Where a spreader's handle column passes its frame, the two are tied together by one M6 bolt. This part fills the space between them.

- The column is a 22 mm tube. The frame's cross rod is also a 22 mm tube and lies at right angles to it.
- The two axes are 38.6 mm apart, which leaves 16.6 mm between the tubes at their nearest.
- The M6 bolt runs through both tubes and through this part.
- A hard push on the grips squeezes it with about 620 N, on top of the bolt's own clamping.
- It must not rock or let the tubes twist loose, and it must put up with salt and wet.

We need 30,000 a year.

Flat ends would touch each round tube along a line and rock, so both ends are saddles cut to the 22 mm tubes and turned 90 degrees to each other. They are 2.4 mm deep and bed across nearly the whole 15 mm diameter, so the spacer also sets the column square to the rod.

It is moulded in 30% glass-filled nylon, which doesn't rust. With about 140 mm² of section, 620 N makes only some 4.5 MPa and leaves room for the bolt's clamping.

The mould parts at the waist. The outside tapers 0.6 degrees toward both ends, and the bore opens from 6.6 mm at the middle to 6.8 at the ends, formed by two pins that meet there. The wall is 4.2 mm at the waist.

The model, in FreeCAD:

```python
"""Column spacer. Its crossed saddles bed on the support tube and the cross rod."""

import math
import FreeCAD as App
import Part
from FreeCAD import Vector


def slant(x, z, angle):
    """A frame whose X rises at this angle toward the rear."""
    return App.Placement(Vector(x, 0, z), App.Rotation(Vector(0, 1, 0), -angle))


SIDES = (-1, 1)
TUBE = 22
PLATE = 3.04
BORE_DRAFT = 0.6
M6_HOLE = 6.6
FRAME_Z = 291
FRAME_SLOPE = 60
FRAME_R = 65
DIAGONAL = slant(0, 0, FRAME_SLOPE)
FRAME_CORNER = FRAME_Z / math.tan(math.radians(FRAME_SLOPE))
REAR_BEND = FRAME_CORNER - FRAME_R / math.tan(math.radians(FRAME_SLOPE / 2)), FRAME_Z - FRAME_R
CROSS_ROD = slant(*REAR_BEND, 36).multVec(Vector(FRAME_R, 0, 0))
CROSSBAR_UP, CROSSBAR_BACK = 81, 3
CROSSBAR = DIAGONAL.multVec(Vector(CROSSBAR_UP, 0, -CROSSBAR_BACK))
FOOT_REAR = 93
FOOT_TOP = CROSSBAR.z + TUBE / 2 + PLATE
LOWER_SLOPE = 73
LOWER = slant(FOOT_REAR - 1, FOOT_TOP - PLATE, LOWER_SLOPE)
STAY = LOWER.inverse().multVec(CROSS_ROD)  # the cross rod, along and ahead of the column
STAY_L, STAY_D, SADDLE_DEEP = STAY.z - TUBE, 15, 2.4  # an M6 stay bolt leaves both tubes enough section

end = STAY_L / 2 + SADDLE_DEEP
draft = end * math.tan(math.radians(BORE_DRAFT))

# A boss that tapers both ways from z = 0, with a bore that widens both ways
profile = Part.makePolygon([
    Vector(M6_HOLE / 2, 0, 0),
    Vector(M6_HOLE / 2 + draft, 0, -end),
    Vector(STAY_D / 2 - draft, 0, -end),
    Vector(STAY_D / 2, 0, 0),
    Vector(STAY_D / 2 - draft, 0, end),
    Vector(M6_HOLE / 2 + draft, 0, end),
    Vector(M6_HOLE / 2, 0, 0),
])
spacer = Part.Face(profile).revolve(Vector(0, 0, 0), Vector(0, 0, 1), 360)

for side, axis in zip(SIDES, (Vector(-1, 0, 0), Vector(0, 1, 0))):
    start = Vector(0, 0, side * STAY.z / 2) - axis * STAY_D
    saddle = Part.makeCylinder(TUBE / 2, 2 * STAY_D, start, axis)
    spacer = spacer.cut(saddle)

result = spacer
Part.show(result)
```
